Oil at up to 640 bar drives a piston with a 50 mm cup seal up this part of a 12 tonne hand jack, made 4,000 times a year. Heights are from its foot, which is tightened to 150 N·m onto the jack's base over a 55 mm O-ring: the base's M62 × 1.5 thread reaches to 12.5 mm, and the top nut seats on the rim at 150.5 mm, with an M60 × 1.5 thread below a centring bore 58 mm wide and 3 mm deep. The seal's lip starts at 3 mm and travels 125 mm; there the oil must spill into the reservoir round the outside, 2 mm before the piston meets the nut. Air above the piston has to reach the same reservoir through the relief at the end of the nut's thread.

The wall is set by pressure. With 62 mm outside and 50 mm bore the hoop stress is 64 × (31² + 25²) / (31² − 25²) = 302 MPa, and about 350 at the root of the foot thread. S355 would be near its yield there, so I use 42CrMo4 tube, quenched and tempered to 900 MPa, turned and then honed.

A 1 mm hole centred at 128.5 mm ends the stroke: the lip uncovers its lower edge at 128 mm and the oil spills. Pressure therefore never reaches the thinner M60 neck above. Honing comes last and takes off the hole's burr, which would cut the seal.

The top spigot is 57.95 mm wide and 3.5 mm long, longer than the nut's 3 mm register, so the nut seats on the rim. Two notches, 6.4 mm wide and 3.5 mm deep, take the tightening key and let air past the register. The mouth widens to 53 mm to lead the seal in.

The part in FreeCAD (millimetres):

```python
"""Cylinder."""

import FreeCAD as App
import Part
from FreeCAD import Vector

FLOOR_Z = 20
SEAT_Z = 34
RECESS = 1.5
LEAD_IN = 1
BORE, STROKE, CYLINDER_D = 50, 125, 62  # 600 bar at the rating; EN 10297-1 tube, quenched and tempered to 900 MPa, yields at 1700 bar
SHELL_H = 137.5
GASKET_SET = 2.25
NUT_Z = SEAT_Z + SHELL_H + 2 * GASKET_SET
NUT_THREAD = 60
REGISTER_D = 58
REGISTER_SPIGOT = 3.5
REGISTER_PLAY = 0.05
PISTON_H = 25
PISTON_LIP = 3
CUP_H = 7
CUP_LIP = 1
BACKUP_T = 2
CUP_GROOVE = 9.5
CUP_Z = PISTON_LIP + CUP_GROOVE - BACKUP_T - CUP_H
CYLINDER_Z = FLOOR_Z + RECESS
BYPASS_D, OVERRUN = 1, 2  # the stroke ends where the cup's lip uncovers this hole and the oil spills to the reservoir, short of the nut
BYPASS_Z = STROKE - RECESS + CUP_Z + CUP_LIP + BYPASS_D / 2  # from the cylinder's foot
ROOF = FLOOR_Z + PISTON_H + STROKE + OVERRUN - NUT_Z  # the nut's roof seats on the cylinder, which sets the gaskets' squeeze, and is the piston's last stop
CYLINDER_L = NUT_Z + ROOF - CYLINDER_Z
NECK_L = 20
MOUTH_D = 53
MOUTH_L = 5.5
DOG_W, DOG_DEPTH = 6.4, 3.5  # two notches in the cylinder's rim take the key that tightens it

register = CYLINDER_L - REGISTER_SPIGOT
register_r = (REGISTER_D - REGISTER_PLAY) / 2

# Half section: radius, height
profile = [
    (BORE / 2, 0),
    (BORE / 2, CYLINDER_L - MOUTH_L),
    (MOUTH_D / 2, CYLINDER_L),
    (register_r - LEAD_IN / 2, CYLINDER_L),  # clears the corner of the nut's roof
    (register_r, CYLINDER_L - LEAD_IN / 2),
    (register_r, register),
    (NUT_THREAD / 2 - LEAD_IN, register),
    (NUT_THREAD / 2, register - LEAD_IN),  # M60x1.5
    (NUT_THREAD / 2, CYLINDER_L - NECK_L),
    (CYLINDER_D / 2, CYLINDER_L - NECK_L),
    (CYLINDER_D / 2, LEAD_IN),  # M62x1.5 at the foot
    (CYLINDER_D / 2 - LEAD_IN, 0),
]
points = [Vector(0, r, z) for r, z in profile]
section = Part.Face(Part.makePolygon(points + points[:1]))
cylinder = section.revolve(Vector(0, 0, 0), Vector(0, 0, 1), 360)

dogs = Part.makeBox(
    DOG_W, CYLINDER_D, DOG_DEPTH + 1,
    Vector(-DOG_W / 2, -CYLINDER_D / 2, CYLINDER_L - DOG_DEPTH),
)
cylinder = cylinder.cut(dogs)

# The bypass starts 1 mm outside the wall and ends in the bore
bypass = Part.makeCylinder(
    BYPASS_D / 2, (CYLINDER_D - BORE) / 2 + 1.5,
    Vector(CYLINDER_D / 2 + 1, 0, BYPASS_Z), Vector(-1, 0, 0),
)
cylinder = cylinder.cut(bypass)

result = cylinder.removeSplitter()
Part.show(result)
```
